Design the housing that joins a swinging pressure-washer inlet to its nozzle socket and carries a castor. Datum: pivot centre, with the pivot along y, nozzle toward −z, castor toward +x; all in mm.

- Spool: Ø17.94, turns between y −15.8 and 21.4 behind an 18 × 1 bore circlip. O-rings flank its 4-wide water groove at y −8.2.
- Inlet neck: Ø13.5 at y 6.1, swings from 109° away from the castor to 37° toward it, counted from +z, and stops there.
- Plunger, put in from −y: Ø7.94 stem out through the +y end, 3 stroke; two Ø2.5 pins, 2.5 proud toward +y on a Ø13 circle, in a line square to the neck, lock every 36° from +z.
- Socket: G1/4, 11 × 1.5 O-ring, face at z −23.8.
- Castor: M8 stem 8 long, seat at x 13.4, z −16.5.
- Cap (−y) and button (+y): skirts bored 21. The cap's rim sits at y −14, and its barbs reach Ø18.6 at y −18.4 to −18.8. The button's rim rests at y 23.1 and moves 3 inward.

Loads: 310 bar; 7.2 Nm at the pins. Yearly need: 20,000.

Barrel, leg and castor boss point three ways and must hold 310 bar, so I forge them in one piece from brass CW617N. A casting could leak through pores. The dies part in the plane of barrel and leg, with the boss along their pull and 3° of draft.

The barrel is 24.5 mm outside an 18 mm bore, which is eased by 0.3 mm where O-rings pass the grooves and the outlet. At the outlet this leaves a 2.95 mm wall. That is thick for its bore, so I take Lamé's formula for the peak hoop stress, at the bore: 31 × (24.5² + 18.6²) / (24.5² − 18.6²) = 115 MPa.

A 14 mm slot lets the neck swing, and its ends are the stops. The 4 mm end wall guides the plunger's stem and has ten 2.57 mm lock holes, because two opposite pins at 36° steps need ten. About 1.4 mm of metal stays between them.

The 4 mm waterway leans 23° from the groove to the leg's end and passes the castor's blind hole. An 11 mm rib gives it wall. The spigot's thread starts behind a 2 mm relief, where the O-ring sits.

The model, in FreeCAD:

```python
"""Body."""

import math
import FreeCAD as App
import Part
from FreeCAD import Vector

LOCK_HOLES = 10
STEP = 360 / LOCK_HOLES
SWING = (-3 * STEP, STEP)  # five lock positions
SWING_STOPS = (SWING[0] - 1, SWING[1] + 1)
PRESS = 3  # button stroke
LEG_THREAD = (13.16, 1.337)  # G1/4 pipe thread
STEM_THREAD = (8, 1.25)
BORE = 18
GUIDE_D = 8
WALL_T = 4
BLADE_L = 5.5
PIN_D = 2.5
PIN_CIRCLE = (BORE + GUIDE_D) / 2
LOCK_HOLE_D = PIN_D + 0.07
SPOOL_Y = -15.8
END_PLAY = 0.1
WATER_AT = 7.6
PORT_AT = 21.9
WAY_D = 4
DRIVE_AT = PORT_AT + 6.9
SPOOL_L = DRIVE_AT + PRESS + BLADE_L - END_PLAY
WALL_Y = SPOOL_Y + SPOOL_L + END_PLAY
BARREL_D, FRONT, REAR = 24.5, -20.3, WALL_Y + WALL_T
FRONT_SEAT_D, FRONT_SEAT_L, REAR_SEAT_D, REAR_SEAT_L = 20.6, 6.3, 20.4, 6  # under the caps
CLIP_D = 19
CLIP_W = 1.1
CLIP_Y = SPOOL_Y - CLIP_W
CATCH_AT, CATCH_W = 1.2, 0.9  # groove in the mouth for the cap's fingers
EASE, RAMP, OUTLET_W = 0.3, 0.6, 4.4  # the bore is eased where an O-ring is pushed past an edge
PLUG_Y, SLOT_W, SLOT_R = SPOOL_Y + PORT_AT, 14, 5
LEG_W, LEG_R, LEG_L = 17.2, 4, 23.8
LEG_T = 16
SPIGOT_L, RELIEF_D, RELIEF_W = 11, 11.3, 2  # a pipe stud that engages 8 mm, with an O-ring in its relief
RIB_D, LEAN, RIB_Y, SEAM_R = 11, 23, -2.4, 0.2
BOSS_D, BOSS_X, BOSS_DROP = 12, 13.4, 16.5
STEM_TAP = 9.9
STEM_DRILL = 11.8
STEM_CORE = 6.8
WAY_START, WAY_L = Vector(-1.2, 2.7, -LEG_L - SPIGOT_L), 30.5  # passes the castor's blind hole
WAY_DIR = Vector(0, -math.sin(math.radians(LEAN)), math.cos(math.radians(LEAN)))
STOCK, DRAFT, BLEND = 1, 3, 0.8
NECK_D = 13.5
BARB = 0.3
BARB_CLEAR = 0.1

ORIGIN = Vector(0, 0, 0)
X, Y, Z = Vector(1, 0, 0), Vector(0, 1, 0), Vector(0, 0, 1)


def tan(degrees):
    return math.tan(math.radians(degrees))


def radial(degrees):
    """The direction in the barrel's cross section at this angle from straight."""
    return Vector(math.sin(math.radians(degrees)), 0, math.cos(math.radians(degrees)))


def polygon(points):
    """The flat face within these corners."""
    return Part.Face(Part.makePolygon(points + points[:1]))


def turned(points, axis):
    """The solid turned about the Y or Z axis from points (radius, position along the axis)."""
    return polygon([X * r + axis * at for r, at in points]).revolve(ORIGIN, axis, 360)


def drilled(d, depth, angle=118):
    """The room that a drill leaves from z = 0 down, with its point."""
    return turned([(0, 0), (0, -depth - d / 2 / tan(angle / 2)), (d / 2, -depth), (d / 2, 0)], Z)


BARREL_BORE = [(BORE / 2 + 0.4, FRONT), (BORE / 2, FRONT + 0.8)]
BORE_GROOVES = [(BORE + 2 * (BARB + BARB_CLEAR), FRONT + CATCH_AT, CATCH_W), (CLIP_D, CLIP_Y, CLIP_W)]
for d, at, width in BORE_GROOVES:
    BARREL_BORE += [(BORE / 2, at), (d / 2, at), (d / 2, at + width),
                    (BORE / 2 + EASE, at + width), (BORE / 2, at + width + RAMP)]
OUTLET_EASE = [(BORE / 2 + out, SPOOL_Y + WATER_AT + along) for out, along in
               ((0, -OUTLET_W / 2 - RAMP), (EASE, -OUTLET_W / 2), (EASE, OUTLET_W / 2), (0, OUTLET_W / 2 + RAMP))]
BARREL_BORE += [*OUTLET_EASE, (BORE / 2, WALL_Y), (GUIDE_D / 2, WALL_Y), (GUIDE_D / 2, REAR)]
FRONT_SEAT = [(FRONT_SEAT_D / 2 - 0.3, FRONT), (FRONT_SEAT_D / 2, FRONT + 0.3), (FRONT_SEAT_D / 2, FRONT + FRONT_SEAT_L),
              (BARREL_D / 2 + 1, FRONT + FRONT_SEAT_L)]
REAR_SEAT = [(REAR_SEAT_D / 2 - 0.3, REAR), (REAR_SEAT_D / 2, REAR - 0.3), (REAR_SEAT_D / 2, REAR - REAR_SEAT_L),
             (BARREL_D / 2 + 1, REAR - REAR_SEAT_L)]
SPIGOT = [(LEG_THREAD[0] / 2 - 0.9, -LEG_L - SPIGOT_L), (LEG_THREAD[0] / 2, -LEG_L - SPIGOT_L + 0.9),
          (LEG_THREAD[0] / 2, -LEG_L - RELIEF_W), (RELIEF_D / 2, -LEG_L - RELIEF_W),
          (RELIEF_D / 2, -LEG_L), (BARREL_D / 2, -LEG_L)]


def nearest_face(shape, point):
    """The face whose centre is nearest to this point."""
    return min(shape.Faces, key=lambda f: f.CenterOfMass.distanceToPoint(point))


def make_forging():
    """The forged shape, simplified where it is machined away: the ends are square, without draft, and the leg runs on round the spigot.

    The dies part in the plane of barrel and leg.
    """
    half = LEG_W / 2
    barrel = (
        Part.makeCylinder(BARREL_D / 2, REAR - FRONT + 2 * STOCK)
        .rotated(ORIGIN, X, 90)
        .translated(Vector(0, REAR + STOCK, 0))
    )
    side = LEG_T / 2 - half * tan(DRAFT)
    outline = [(half, -side), (half, side), (0, LEG_T / 2), (-half, side), (-half, -side), (0, -LEG_T / 2)]
    leg = polygon([Vector(x, y, 0) for x, y in outline]).extrude(Vector(0, 0, -LEG_L - SPIGOT_L - STOCK))
    corners = [e for e in leg.Edges if e.BoundBox.ZLength > 1 and abs(e.CenterOfMass.x) > 1]
    leg = leg.makeFillet(LEG_R, corners)
    forging = barrel.fuse(leg)
    joint = [e for e in forging.Edges if -BARREL_D / 2 < e.CenterOfMass.z < -1]
    forging = forging.makeFillet(BLEND, joint)

    # rib round the waterway
    rib_start = Vector(0, RIB_Y, -LEG_L)
    forging = forging.fuse(Part.makeCylinder(RIB_D / 2, LEG_L - 4, rib_start, WAY_DIR))
    forging = forging.makeFillet(BLEND, nearest_face(forging, Vector(0, -10, -15)).Edges)

    # castor boss
    end, end_r = BOSS_X + STOCK, BOSS_D / 2 - 2 * STOCK * tan(DRAFT)
    profile = [(end - half, 0), (end - half, end_r + half * tan(DRAFT)), (end, end_r), (end, 0)]
    boss = polygon([Vector(x, y, -BOSS_DROP) for x, y in profile]).revolve(Vector(0, 0, -BOSS_DROP), X, 360)
    forging = forging.fuse(boss)
    flank = nearest_face(forging, Vector((half + end) / 2, 0, -BOSS_DROP))
    forging = forging.makeFillet(BLEND, [e for e in flank.Edges if e.CenterOfMass.x < half + 0.5])

    # the trimmed flash leaves a seam along the rib
    seam_start = rib_start + Vector(0, -WAY_DIR.z, WAY_DIR.y) * (RIB_D / 2)
    return forging.fuse(Part.makeCylinder(SEAM_R, LEG_L - 4, seam_start, WAY_DIR))


body = make_forging()

# bore, its grooves and the cap seats
far = BARREL_D / 2 + 1
body = body.cut(turned(
    [(0, FRONT - 3), (far, FRONT - 3), *FRONT_SEAT[::-1], *BARREL_BORE, *REAR_SEAT, (far, REAR + 3), (0, REAR + 3)], Y))

# threaded spigot and its relief
tip = -LEG_L - SPIGOT_L
body = body.cut(turned([(0, tip), (0, tip - 3), (BARREL_D / 2, tip - 3), *SPIGOT[::-1]], Z))

# the plug's slot
section = [(BORE / 4, -SLOT_W / 2), (far, -SLOT_W / 2), (far, SLOT_W / 2), (BORE / 4, SLOT_W / 2)]
slot = polygon([radial(SWING[0]) * r + Vector(0, PLUG_Y + y, 0) for r, y in section])
slot = slot.revolve(ORIGIN, Y, SWING[1] - SWING[0])
neck = Part.makeBox(NECK_D, SLOT_W, BARREL_D, Vector(-NECK_D / 2, PLUG_Y - SLOT_W / 2, 0))
neck = neck.makeFillet(SLOT_R, [e for e in neck.Edges if e.BoundBox.ZLength > 1])
ends = [neck.rotated(ORIGIN, Y, stop) for stop in SWING_STOPS]  # its ends stop the plug's neck
body = body.cut(slot.multiFuse(ends).removeSplitter())

# lock holes
body = body.cut([
    Part.makeCylinder(LOCK_HOLE_D / 2, WALL_T, radial(90 + i * STEP) * (PIN_CIRCLE / 2) + Vector(0, REAR, 0), -Y)
    for i in range(LOCK_HOLES)
])

# castor seat and its tapped hole
seat = Vector(BOSS_X, 0, -BOSS_DROP)
body = body.cut(Part.makeCylinder(BOSS_D, 2 * STOCK, seat, X))
body = body.cut(Part.makeCylinder(STEM_THREAD[0] / 2, STEM_TAP, seat, -X))
body = body.cut(drilled(STEM_CORE, STEM_DRILL, 140).rotated(ORIGIN, Y, 90).translated(seat))

# waterway
body = body.cut(Part.makeCylinder(WAY_D / 2, 2 * WAY_L, WAY_START - WAY_DIR * WAY_L, WAY_DIR))

result = body
Part.show(result)
```
